- Closes the rear half of an electrical cabinet on a stone saw, against splashed slurry.
- Datum: the cabinet's vertical centre line, its bottom edge and its front plane. The cabinet is 705 high and reaches 788 from the centre line. Another door begins 1.5 beyond that line.
- Two weld-on hinges: axis 796 from the centre line, at heights 130 and 570.
- Quarter-turn lock at 75 from the centre line, height 352: a 22 hole, and two M4 screws 20 above and below.
- Main-switch handle at 600, height 202.5: a 26 hole, and two M4 clinch nuts 27 above and below.
- A frame of 20 x 10 bar, 774 x 691 outside, is welded in and carries a gasket 5.5 thick. Closed, the gasket should be 4 thick against the front plane.
- An earth stud is welded on inside.
- Yearly need: 120.

The gasket sets the depth. Bar and squeezed gasket take 10 + 4 = 14 mm, and 2 mm of sheet brings the outer face 16 mm ahead of the cabinet. I fold the edges back to 15 mm, so they stop 1 mm short of the cabinet and the gasket always touches first.

The door is a shallow pan of 2 mm DC01, 786.5 wide and 701 high. It starts 1.5 mm from the centre line, which leaves 3 mm between the doors, and 2 mm inside the cabinet's top and bottom. All four edges fold from the one face, and the short corners are welded. The folded rim stiffens the edges, and the welded frame keeps the gasket's seat flat.

The openings for lock and switch are cut with the blank. The handle's screws go into clinch nuts, because 2 mm is too thin for an M4 thread. The door is powder-coated after welding, with the earth stud masked.

CAD program (FreeCAD, mm):

```python
"""Rear door. With the holes for the main switch's handle"""

import FreeCAD as App
import Part
from FreeCAD import Vector

RIGHT = Vector(1, 0, 0)
REAR = Vector(0, 1, 0)
UP = Vector(0, 0, 1)
CLEAR = {3: 3.4, 4: 4.5, 5: 5.5, 6: 6.6, 8: 9, 10: 11, 12: 13.5}
SHEET, SEAM, RELIEF = 2, 0.15, 1.5  # covers: thickness, half the gap at a welded seam, and the notch where two bends meet
CLINCH = 5.4  # hole for an M4 clinch nut


def about(half, centre=0):
    return (centre - half, centre + half)


LEG = 200
LEG_Y = (100, 1880)
BAY = LEG_Y[1] - LEG_Y[0] - LEG
CABINET = (458, BAY - 4, 705)
DOOR_T = 15
LOCK = (75, 352)
ISOLATOR_HOLE = 26
ISOLATOR_SCREWS = about(27)
CABINET_UNITS = {  # width, height and depth, and the places on the mounting plate
    "Main breaker": ((105, 160, 90), [(600, -150)])}


def block(xs, ys, zs):
    return Part.makeBox(*(max(v) - min(v) for v in (xs, ys, zs)), Vector(min(xs), min(ys), min(zs)))


def drill(shape, points, d, depth):
    """Plain holes in the door's outer face."""
    return shape.cut([Part.makeCylinder(d / 2, depth, p, -RIGHT) for p in points])


def bend(a, b, way):
    """A quarter bend from the front sheet's edge a-b to a flange that looks this way."""
    profile = Part.Face(Part.makePolygon([a, b, b - RIGHT * SHEET, a - RIGHT * SHEET, a]))
    return profile.revolve(a - RIGHT * (2 * SHEET), RIGHT.cross(way), 90)


def fold(xs, ys, zs):
    """A sheet metal pan with these outer sizes, open to the left. The front's edges become bends;
    the edges between the flanges become weld seams."""
    (x0, x1), (y0, y1), (z0, z1) = xs, ys, zs
    back = 2 * SHEET  # from the outer corner to the start of a bend
    seam = SHEET + SEAM
    front = block((x1 - SHEET, x1), (y0 + back, y1 - back), (z0 + back, z1 - back))

    flange_x = (x0, x1 - back)
    flange_y = (y0 + seam, y1 - seam)
    flange_z = (z0 + seam, z1 - seam)
    flanges = [
        block(flange_x, (y0, y0 + SHEET), flange_z),
        block(flange_x, (y1 - SHEET, y1), flange_z),
        block(flange_x, flange_y, (z0, z0 + SHEET)),
        block(flange_x, flange_y, (z1 - SHEET, z1)),
    ]

    ya, yb = y0 + back, y1 - back
    za, zb = z0 + back, z1 - back
    bends = [
        bend(Vector(x1, yb - RELIEF, za), Vector(x1, ya + RELIEF, za), -UP),
        bend(Vector(x1, ya, za + RELIEF), Vector(x1, ya, zb - RELIEF), -REAR),
        bend(Vector(x1, ya + RELIEF, zb), Vector(x1, yb - RELIEF, zb), UP),
        bend(Vector(x1, yb, zb - RELIEF), Vector(x1, yb, za + RELIEF), REAR),
    ]
    return front.multiFuse(flanges + bends).removeSplitter()


BREAKER = CABINET_UNITS["Main breaker"][1][0]
ISOLATOR_AT = Vector(0, BREAKER[0], CABINET[2] / 2 + BREAKER[1])


def lock_screws():
    return [(LOCK[0], z) for z in about(20, LOCK[1])]


def cabinet_door():
    """Origin on the cabinet's centre line, level with its bottom edge, and on the door's outer face, 16 ahead of the cabinet's front plane.
    x points out of the cabinet, y toward the hinges and z up"""
    door = fold((-DOOR_T, 0), (1.5, CABINET[1] / 2), (2, CABINET[2] - 2))
    door = drill(door, [Vector(0, *LOCK)], 22, SHEET)
    return drill(door, [Vector(0, *p) for p in lock_screws()], CLEAR[4], SHEET)


door = cabinet_door()
door = drill(door, [ISOLATOR_AT], ISOLATOR_HOLE, SHEET)
door = drill(door, [ISOLATOR_AT + UP * z for z in ISOLATOR_SCREWS], CLINCH, SHEET)

result = door
Part.show(result)
```
